We need the fixed half of the end stop on a robot's forearm roll axis. The moving half is a steel pin of 8 mm that sticks out of the turning shaft, from 61 to 76 mm radius.

Datum: the end face of the fixed nose, on the roll axis, forward positive. The nose has a flat for you, 68 mm from the axis and 33 wide, running back 52 mm from the end face. Under the flat the nose is 21 mm thick, but in its front 20 mm it thins to 8, round a bearing. In front of the nose a fixed ring reaches to +12, with its own flat at 67.8. Then comes the shaft's collar, 61 mm in radius. The pin's axis is at +22. With the forearm at zero the pin stands exactly opposite your part, and it should be stopped about 1° beyond 170° of turn either way.

Peak torque is 178 Nm. The nose is cast aluminium. 300 a year, outdoors never, oil mist always.

The pin stands clear of the nose, so the stop has to reach forward over the ring: a flat bar, 80 mm long and 15 thick, that ends at +28, past the pin. It overlaps the pin by 8 mm, from 68 to 76 mm radius.

The tip's width sets the angle. With 14 mm, the pin's centre stops 7 + 4 = 11 mm from the middle. The pin points at the axis, so it meets the bar's inner edge first, at 68 mm radius. There 11 mm is 9.2°, so the forearm stops at about 171° each way.

The pin pushes with 178 / 0.068 = 2.6 kN, 24 mm ahead of the wide foot. That is 63 Nm on a section 14 wide and 15 thick, or 128 MPa. Fillets of 8 mm ease the step to the foot. 42CrMo4 resists denting by the pin.

The foot is 44 × 50 mm and takes four M8 × 30 of class 12.9 in two rows. It is milled round and drilled from flat bar, then faced to thickness.

Twisting sets the size of the screws. The pin pushes 57.5 mm ahead of their middle: 150 Nm, which with the push itself asks 3.5 kN of grip from each front screw. An M6 of class 12.9, tightened to 16 kN, gives only 2.4 kN at a friction of 0.15, and would let the bar slip round in its clearance holes. At 29 kN each M8 grips with 4.4 kN.

I ask the nose's designer for four M8 threads to match, 16 mm deep and finished with a bottoming tap. The drill's point then ends about 20.5 mm down, inside the wall of 21.

CAD program (CadQuery, mm):

```python
"""Stop bar. Z = 0 is its seat on the nose's flat, 68 from the axis, and Z points outward; Y points forward, from 12 behind the nose's end face."""

import cadquery as cq


def both_sides(*points):
    return [(side * x, y) for x, y in points for side in (1, -1)]


CLEAR = {3: 3.4, 4: 4.5, 5: 5.5, 6: 6.6, 8: 9, 10: 11, 12: 13.5, 16: 18}
STOP_BAR = (14, 80, 15)
STOP_BAR_FOOT = (44, 50)
STOP_BAR_SCREWS = (8, both_sides((9, -32), (9, -15)))  # class 12.9; M6 would let the bar slip round

wide, long, thick = STOP_BAR
foot_end = STOP_BAR_FOOT[1] - long / 2
screw_d, screw_points = STOP_BAR_SCREWS

foot = (
    cq.Workplane("XY")
    .center(0, foot_end - STOP_BAR_FOOT[1] / 2)
    .rect(*STOP_BAR_FOOT)
    .extrude(thick)
)

bar = (
    cq.Workplane("XY")
    .rect(wide, long)
    .extrude(thick)
    .union(foot)
    .edges("|Z")
    .edges(cq.selectors.BoxSelector((-wide / 2 - 1, foot_end - 1, 0), (wide / 2 + 1, foot_end + 1, thick)))
    .fillet(8)
    .edges("|Z")
    .edges("<X or >X or >Y")
    .fillet(3)
    .faces(">Z")
    .workplane(origin=(0, 0, 0))
    .pushPoints(screw_points)
    .hole(CLEAR[screw_d])
)

result = bar
```
